Hood over the electronics of a crop-spraying drone, 200 a year. Datum: frame centre, z = 0 on the deck, nose toward −y, mm.
- Covers an octagonal frame, 562 across flats, down to its underside at z = −72.
- Eight arm roots at 22.5° + n × 45°. Each offers an M4 thread at radius 264. Screw heads 9.5 across stand at radius 240, 10 either side. A hook 32 wide starts at radius 281. The root's flange, 74 wide, starts at radius 300 and reaches up to the deck's level.
- A radar, 76 across and 50 tall at (0, 105), looks out through the hood. So does a second at (0, −266), 76 wide, 28 tall and 18 deep.
- It lifts straight off over a post at (0, −222), 20 across and 60 tall, with a 10 mm plug on a loose lead beside it, and over two whips at (±229, 0), 11 across.
- Battery ears, 116 wide, leave at both sides. A sensor pod, 114 × 47, looks out at the front, centred near z = −37; a smaller one at the rear.
- Sun, rain, pesticide, daily hosing. The electronics under the hood are sealed units and plugs, and a potted board.

A hood this large at 200 a year calls for vacuum forming: one tool, and openings routed afterwards. ASA stands sunlight and lets radar through. The wall is drawn at 1.5 mm, but the sheet must start thicker: the hood has some 0.6 m² of surface over 0.28 m² of plan, so 1.5 mm sheet would thin to about 0.7 mm on average. 3 mm sheet leaves about 1.4 mm. Plugs must push it into the grooves, which are up to 100 mm deep and only 62 mm wide, or their floors come out far thinner.

The form is an octagon 580 mm across flats under a faceted roof. Its sides have 3° of draft and the tool's edges a 4 mm radius, so the sheet releases. The crown is 104 mm above the deck, well clear of the radar.

A groove 62 mm wide runs in over each arm root and brings the sheet down onto the deck. One M4 screw holds it there, 12 mm holes clear the neighbouring screw heads, and the grooves stiffen the roof. Notches from radius 277 clear the hooks. Beside them the skirt's corners lie only 0.5 mm inside the root flanges; a hood that comes out larger, or grows in the sun, touches there, and the thin skirt bends in.

The skirt is cut out 121 mm wide for the battery ears and 118 mm wide for the sensors. A 36 mm hole in a sunk well passes the post and the plug, and 14 mm holes pass the whips. These holes let water in, which the sealed electronics bear.

The model, in FreeCAD:

```python
"""Canopy; z = 0 at the skirt's lower edge, 74 below the deck. ARM_Z, DECK_Z and SKIRT_Z are heights above the ground."""

import math
import FreeCAD as App
import Part
from FreeCAD import Vector

ARM_ANGLES = [22.5 + 45 * k for k in range(8)]
ARM_Z = 630
HULL_H, PLATE_T = 68, 2
DECK_Z = ARM_Z + HULL_H / 2 + PLATE_T
CLEAR = {3: 3.4, 4: 4.5, 5: 5.5, 6: 6.6, 8: 8.5, 10: 10.5, 12: 12.5}
ROOT_R = 300
ROOT_SCREW_R = 264
ROOT_PITCH = (48, 20)
ROOT_SCREWS = [(ROOT_SCREW_R + i * ROOT_PITCH[0] / 2, j * ROOT_PITCH[1] / 2) for i in (-1, 1) for j in (-1, 1)]
MAST_Y = -222
WHIP_X = 229
SKIRT_Z, CANOPY_WALL, CANOPY_DRAFT, CANOPY_ROUND = 592, 1.5, 3, 4
CANOPY_FLAT, CANOPY_CORNER = 290, ROOT_R - 0.5
SHOULDER, ROOF_SLOPE, CROWN = 107, 28.5, 178
ROOF = [(300, 95), (203, SHOULDER), (104, 171)]
GROOVE_W, GROOVE_END, GROOVE_DRAFT, GROOVE_ROUND, WELL_W, WELL_Z = 62, 193, 3, 2, 54, 118
ROOT_NOTCH, SIDE_NOTCH, END_NOTCH, NOTCH_ROUND, NOTCH_Z = (58, 277, 8.5), 121, (118, 63), 10, 77
HEAD_HOLE, MAST_HOLE, MAST_HOLE_Y, WHIP_HOLE = 12, 36, MAST_Y + 5, 14  # the canopy lifts off over the mast's foot and the antenna's plug
UP = Vector(0, 0, 1)


def sin(angle):
    return math.sin(math.radians(angle))


def cos(angle):
    return math.cos(math.radians(angle))


def tan(angle):
    return math.tan(math.radians(angle))


def turned(point, angle):
    """A point of the plan, turned about the centre."""
    x, y, *rest = point
    return (x * cos(angle) - y * sin(angle), x * sin(angle) + y * cos(angle), *rest)


def holes(points, d, start, end):
    """Cylinders at points of the plan, from start to end."""
    return [Part.makeCylinder(d / 2, end - start, Vector(x, y, start)) for x, y in points]


def both(half):
    return (-half, half)


def trimmed(shape, point, normal):
    """A shape without what lies beyond a plane."""
    size = 2 * ROOT_R
    beyond = Part.makeBox(2 * size, 2 * size, size, Vector(-size, -size, 0))
    beyond.Placement = App.Placement(point, App.Rotation(UP, normal))
    return shape.cut(beyond)


def trough(length, width, depth, wall):
    """A round-ended groove with drafted sides and a rounded floor, a wall larger all round."""
    low = width / 2 + wall
    high = low + depth * tan(GROOVE_DRAFT)
    x = -length / 2
    section = [Vector(x, -low, 0), Vector(x, low, 0), Vector(x, high, depth), Vector(x, -high, depth)]
    middle = Part.Face(Part.makePolygon(section + section[:1])).extrude(Vector(length, 0, 0))
    ends = []
    for side in (-1, 1):
        end = Part.makeCone(low, high, depth, Vector(0, 0, 0), UP, 180)
        ends.append(end.rotated(Vector(0, 0, 0), UP, -90 * side).translated(Vector(side * length / 2, 0, 0)))
    hollow = middle.multiFuse(ends).removeSplitter().Solids[0]
    floor = [e for e in hollow.Edges if e.CenterOfMass.z < 0.001]
    return hollow.makeFillet(GROOVE_ROUND + wall, floor)


def canopy_core():
    """An octagon under a faceted roof, with a groove over each arm root; it lies a wall and a corner radius under the skin."""
    under, wall, lean = -12, CANOPY_WALL + CANOPY_ROUND, tan(CANOPY_DRAFT)
    right = [(ROOF[0][0], 2 * under), *ROOF]
    left = [(-x, z) for x, z in right]
    points = [Vector(x, -ROOT_R, z) for x, z in left[::-1] + right]
    crown = Part.Arc(points[-1], Vector(0, -ROOT_R, CROWN), points[0]).toShape()
    profile = Part.Face(Part.Wire(Part.makePolygon(points).Edges + [crown]))
    hood = profile.makeOffset2D(-wall, join=2).extrude(Vector(0, 2 * ROOT_R, 0))
    hood = trimmed(hood, Vector(0, 0, under), Vector(0, 0, -1))
    for arm in ARM_ANGLES:
        for reach, angle in ((CANOPY_FLAT, arm + 22.5), (CANOPY_CORNER, arm)):
            out = Vector(*turned((cos(CANOPY_DRAFT), 0, sin(CANOPY_DRAFT)), angle))
            hood = trimmed(hood, Vector(*turned((reach - wall, 0, 0), angle)), out)
    for angle in (45, 90, 135, 225, 270, 315):
        up = Vector(*turned((sin(ROOF_SLOPE), 0, cos(ROOF_SLOPE)), angle))
        eaves = Vector(*turned((CANOPY_FLAT - SHOULDER * lean, 0, SHOULDER), angle))
        hood = trimmed(hood, eaves - up * wall, up)
    groove = trough(130, GROOVE_W, CROWN / 1.6, wall)
    groove = groove.translated(Vector(GROOVE_END + 65, 0, DECK_Z - SKIRT_Z - CANOPY_ROUND))
    for angle in ARM_ANGLES:
        hood = hood.cut(groove.rotated(Vector(0, 0, 0), UP, angle))
    well = trough(100, WELL_W, CROWN - WELL_Z, wall).rotated(Vector(0, 0, 0), UP, 90)
    hood = hood.cut(well.translated(Vector(0, MAST_Y - 50, WELL_Z - wall)))
    return hood.Solids[0]


def canopy_form(core, wall=0):
    """The forming tool, or with a wall the sheet's outer face."""
    return core.makeOffsetShape(CANOPY_ROUND + wall, 0.0001, inter=True, join=0)


def canopy_holes():
    """Places, diameter and height of each set of holes."""
    floor = DECK_Z - SKIRT_Z
    return [
        ([turned((ROOT_SCREW_R, 0), a) for a in ARM_ANGLES], CLEAR[4], floor),
        ([turned(p, a) for a in ARM_ANGLES for p in ROOT_SCREWS[:2]], HEAD_HOLE, floor),
        ([(0, MAST_HOLE_Y)], MAST_HOLE, WELL_Z - CANOPY_WALL),
        ([(x, 0) for x in both(WHIP_X)], WHIP_HOLE, SHOULDER - 5),
    ]


core = canopy_core()
canopy = canopy_form(core, CANOPY_WALL).cut(canopy_form(core))
canopy = trimmed(canopy, Vector(0, 0, 0), Vector(0, 0, -1))

# for the arm roots
notch = Part.makeBox(50, ROOT_NOTCH[0], NOTCH_Z, Vector(ROOT_NOTCH[1], -ROOT_NOTCH[0] / 2, 0))
notch = notch.makeFillet(ROOT_NOTCH[2], [e for e in notch.Edges if e.BoundBox.ZLength > 1])
for angle in ARM_ANGLES:
    canopy = canopy.cut(notch.rotated(Vector(0, 0, 0), UP, angle))

# for the battery ears
for x in both(CANOPY_FLAT):
    canopy = canopy.cut(Part.makeBox(30, SIDE_NOTCH, NOTCH_Z, Vector(x - 15, -SIDE_NOTCH / 2, 0)))

# for the nose pod and the rear radar
notch = Part.makeBox(END_NOTCH[0], 30, 2 * END_NOTCH[1], Vector(-END_NOTCH[0] / 2, -15, -END_NOTCH[1]))
notch = notch.makeFillet(NOTCH_ROUND, [e for e in notch.Edges if e.BoundBox.YLength > 1])
for y in both(CANOPY_FLAT):
    canopy = canopy.cut(notch.translated(Vector(0, y, 0)))

for points, d, z in canopy_holes():
    canopy = canopy.cut(holes(points, d, z - 3, z + 5))

result = canopy
Part.show(result)
```
